This rod carries two air pistons that release a router spindle's tool, and switches the air that cleans its taper. Heights are from its lower end at rest, in mm.

The drawbar waits 3 below, turning at up to 24,000 rpm; its flat end is 12.6 across with a 3 bore. At standstill the rod moves down 9.5, pushing with up to 10.3 kN. The lower piston, bored 16.06 and 11 thick, seats at 16. The upper has an M16 × 1.5 thread from 37 to 61. A 14 guide bore runs from 61 to 79. A sensor target, threaded M12 × 1 for 8, seats at 89.5. A fixed 8 mm air port, with a 0.7 lead-in, starts at 102. It must be shut at rest and feed the drawbar's bore after landing. Piston air, 7 bar, mustn't leak along the rod. Dozens of strokes a shift; 400 a year.

Everything above the pusher is fitted from the top, so the rod steps down as it rises: 24, 16, 13.86, 12 and 7.86 mm. It is turned from 42CrMo4.

- **Pusher:** its shoulder at 16 mm seats the lower piston, and two flats 21 mm apart hold it while the pistons are tightened. At the drawbar, 10,300 N / 112 mm² = 92 MPa. The face is hardened and ground, because it takes that blow.
- **Air way:** a 4 mm bore, gun-drilled 101.5 mm deep, stops short of the tip. A 3 mm cross hole at 99.7 mm lets cleaning air in.
- **Valve:** the tip's O-ring shuts the port at rest. It leaves the port just before the rod lands at 3 mm, but the tip fills the hole to 0.07 mm a side until 3.9 mm, so full flow starts after landing.
- **Seals:** O-rings at 21.5 and 76 mm stop piston air at the lower piston and in the guide.

The model, in CadQuery:

```python
"""Piston rod."""

import cadquery as cq


def groove(radius, root, start, width):
    return [(radius, start), (root, start), (root, start + width), (radius, start + width)]


COVER_H = 12
NOSE_H = 52
HOUSING_H = 231
CARRIER_H = 28
BLOCK_H = 48
FACE_Z = 135  # gauge length of the holder
COVER_Z = FACE_Z + 6
NOSE_Z = COVER_Z + COVER_H
HOUSING_Z = NOSE_Z + NOSE_H
CARRIER_Z = HOUSING_Z + HOUSING_H
BLOCK_Z = CARRIER_Z + CARRIER_H
CYLINDER_Z = BLOCK_Z + BLOCK_H
RUNNING_GAP = 3
DRAWBAR_Z = FACE_Z + 29
DRAWBAR_L = 339
TAIL_D = 14
PISTON_Z = CYLINDER_Z + 10
ROD_Z, ROD_L, ROD_BORE, ROD_BORE_L, TAIL_R = DRAWBAR_Z + DRAWBAR_L + RUNNING_GAP, 107, 4, 101.5, TAIL_D / 2 - 0.07
PUSHER_L, PUSHER_FLATS, PUSHER_FLAT_H, VALVE_D = PISTON_Z - ROD_Z, 21, 8, 8
ROD_RINGS = (21.5, 76, 104.7)
TAIL_END = 89.5
VALVE_R = VALVE_D / 2 - 0.07

outside = [
    (12 - 1, 0), (12, 1),
    (12, PUSHER_L - 0.3), (12 - 0.3, PUSHER_L),
    (8, PUSHER_L),
    *groove(8, 6.55, ROD_RINGS[0] - 1.2, 2.4),
    *groove(8, 6.9, 31, 3),
    (8, 58),
    (TAIL_R, 59),
    *groove(TAIL_R, 5.5, ROD_RINGS[1] - 1.2, 2.4),
    (TAIL_R, TAIL_END), (5.3, TAIL_END),
    (5.3, 91.5), (6, 91.5),
    (6, 97.5 - 0.7), (6 - 0.7, 97.5),
    (VALVE_R, 97.5),
    *groove(VALVE_R, 2.8, ROD_RINGS[2] - 1, 2),
    (VALVE_R, ROD_L - 0.4), (VALVE_R - 0.4, ROD_L),
]
inside = [(ROD_BORE / 2, 0), (ROD_BORE / 2, ROD_BORE_L), (0, ROD_BORE_L), (0, ROD_L)]

rod = (
    cq.Workplane("XZ")
    .polyline(outside + inside[::-1])
    .close()
    .revolve(360, (0, 0, 0), (0, 1, 0))
)

# cleaning air inlet
inlet = cq.Workplane("YZ", origin=(0, 0, 99.7)).circle(3 / 2).extrude(VALVE_R, both=True)
rod = rod.cut(inlet)

flats = (
    cq.Workplane("XY")
    .rarray(2 * PUSHER_FLATS, 1, 2, 1)
    .rect(PUSHER_FLATS, PUSHER_FLATS)
    .extrude(PUSHER_FLAT_H)
)
rod = rod.cut(flats)

result = rod
```
